Four AA cells lie side by side in a toy, alternating in direction. This part joins the plus of one to the minus of its neighbour and presses on both.

- Cells: 50.3 mm long, axes 14.8 mm apart, in a bay 57.4 mm long with a contact at each end.
- Place: flat against the bay's end wall, in a groove 1.1 mm deep and 27.2 mm wide between plastic ribs. It is pushed in from the open side until it meets the bay's roof, 7.6 mm beyond the cells' axes.
- Plastic cheeks beside each cell leave a gap of 6.6 mm. At the minus end they stop the cell 3.0 mm from the wall, at the plus end its shoulder 4.8 mm from it.
- Current: 0.16 A running, 0.5 A with the motor stalled.
- It must stay put when cells are changed, without screws or solder.
- 300,000 a year.

A spring and a conductor in one piece, 300,000 times a year, means a stamped strip. It is 0.2 mm 301 stainless rolled to a strength of at least 1,700 MPa, which keeps its spring and does not rust; its higher resistance matters little at 0.5 A. Strip this hard may crack if it is folded along its rolling direction, so the blanks lie with the fold across it.

The back plate lies in the groove. Two barbs on each edge measure 27.8 mm across, so they bite into the ribs of the 27.2 mm groove.

Its lower edge folds up into two tongues, 14.8 mm apart and 6 mm wide, to pass between the cheeks. Each leans out by 20° to a rounded crest 4.4 mm from the wall, near the cell's axis. The cheeks stop a cell at 3.0 mm, so one that is the right way round bends a tongue at most 1.4 mm. The fold's 2.5 mm of strip, about 7.2 mm below the crest, bends too, so that gives about 193,000 × 0.1 × 7.5 × 1.4 / (6.9² × 7.4 / 3 + 7.2² × 2.5) = 820 MPa, which hard-rolled strip can bear.

Crests only 3.7 mm from the wall would leave 50.0 mm, which suits a 50.3 mm cell but fails shorter ones: an AA cell may be only 49.2 mm long, which would leave a gap of 0.8 mm and a dead toy. They would also fail low pips: these may be only 1.0 mm high, and the cheeks then stop the pip 3.8 mm from the wall, 0.1 mm short of such a crest.

Crests at 4.4 mm at both ends leave 48.6 mm, so the shortest cell is still squeezed by 0.6 mm. The lowest pip can push its tongue back by 0.6 mm before the cheeks stop it, and the flat end of a reversed cell, stopped at 4.8 mm, still misses the tongue.

The two outer cells each touch this part at one end only. At the other they touch a single contact that carries a lead, and its designer is asked to put its crest 4.4 mm from the wall too. With 3.7 mm there, the room would be 49.3 mm and the shortest cell would lie 0.1 mm loose.

A reversed cell bends its minus tongue further. With the flat end stopped at 4.8 mm, the pip of a 50.5 mm cell, the longest allowed, reaches between the minus cheeks to 57.4 − 4.8 − 50.5 = 2.1 mm from the wall and pushes the tongue back 2.3 mm. By the same sum that is 1,350 MPa, and more if the pip's lower edge bears below the crest. Common hard strip would stay bent and might then miss a short cell. That is why the strip is rolled to at least 1,700 MPa. The first contacts must be tried with reversed cells and then still press on a 49.2 mm one.

The model, in build123d:

```python
"""Bridge contact. x runs from the bay's end wall into the bay, y from midway between the two cells,
and z toward the bay's roof, which is at z = 21; the cells' axes are at z = 13.4."""

import math
from build123d import *

CELL_PITCH = 14.8
BAY_Z = 21
CREST_X = 4.46  # where the tongue's two straight parts would meet; their rounding brings the crest back to 4.4
STRIP_T, CONTACT_LOW, CONTACT_EDGE, FOLD_Z, FOLD_R = 0.2, 7.8, 6.2, 7.2, 0.8
TONGUE_W, TONGUE_LEAN, TONGUE_TIP, TAG_W, TAG_TOP, TAG_HOLE_D, TAG_HOLE_Z = 6, 20, 1.6, 2.6, 27, 1.2, 25.5
BARB = 0.3
BARB_LEVELS = (12, 16.5)
CONTACT_CORNER = 0.12


def tan(degrees):
    return math.tan(math.radians(degrees))


def polar(radius, degrees, start=(0, 0)):
    return (start[0] + radius * math.cos(math.radians(degrees)), start[1] + radius * math.sin(math.radians(degrees)))


def across(face, reach=120):
    """A profile in the xz plane, run through along y."""
    return Solid.extrude(Pos(0, -reach, 0) * face, (0, 2 * reach, 0))


def contact_half_width(tongues):
    return (tongues - 1) * CELL_PITCH / 2 + CONTACT_EDGE


def tongue_line():
    """Where a tongue leaves its fold, and its crest on the cell's pole; both on the strip's middle."""
    start = polar(FOLD_R + STRIP_T / 2, -TONGUE_LEAN, (FOLD_R + STRIP_T, FOLD_Z))
    crest_x = CREST_X - STRIP_T / 2
    return start, (crest_x, start[1] + (crest_x - start[0]) / tan(TONGUE_LEAN))


def contact_outline(tongues):
    """Across and up: two barbs on each edge bite into the ribs. With one tongue instead of two it would have a solder tag."""
    half = contact_half_width(tongues)
    barbs = [point for z in BARB_LEVELS for point in ((half - BARB, z), (half + BARB, z), (half + BARB, z + 0.4), (half - BARB, z + 2.4))]
    edge = [(half - BARB, CONTACT_LOW), *barbs, (half - BARB, BAY_Z)]
    edge += [(TAG_W / 2, BAY_Z), (TAG_W / 2, TAG_TOP)] * (tongues == 1)
    return edge + [(-y, z) for y, z in edge[::-1]]


def tongue_places(tongues):
    return [(k - (tongues - 1) / 2) * CELL_PITCH for k in range(tongues)]


tongues = 2

start, crest = tongue_line()
root = (STRIP_T / 2, FOLD_Z)
with BuildPart() as strip:
    with BuildSketch(Plane.YZ) as blank:
        Polygon(*contact_outline(tongues), align=None)
        fillet(blank.vertices(), CONTACT_CORNER)
        if tongues == 1:
            with Locations((0, TAG_HOLE_Z)):
                Circle(TAG_HOLE_D / 2, mode=Mode.SUBTRACT)
    extrude(amount=STRIP_T)
    with BuildSketch(Plane.XZ, mode=Mode.PRIVATE) as leaf:
        with BuildLine():
            Line((STRIP_T / 2, CONTACT_LOW), root)
            TangentArc(root, start, tangent=(0, -1))
            FilletPolyline(start, crest, polar(TONGUE_TIP, 90 + TONGUE_LEAN, crest), radius=FOLD_R + STRIP_T / 2)
        trace(line_width=STRIP_T)
    add([Pos(0, y, 0) * across(leaf.sketch.face(), TONGUE_W / 2) for y in tongue_places(tongues)])

result = strip.part
```
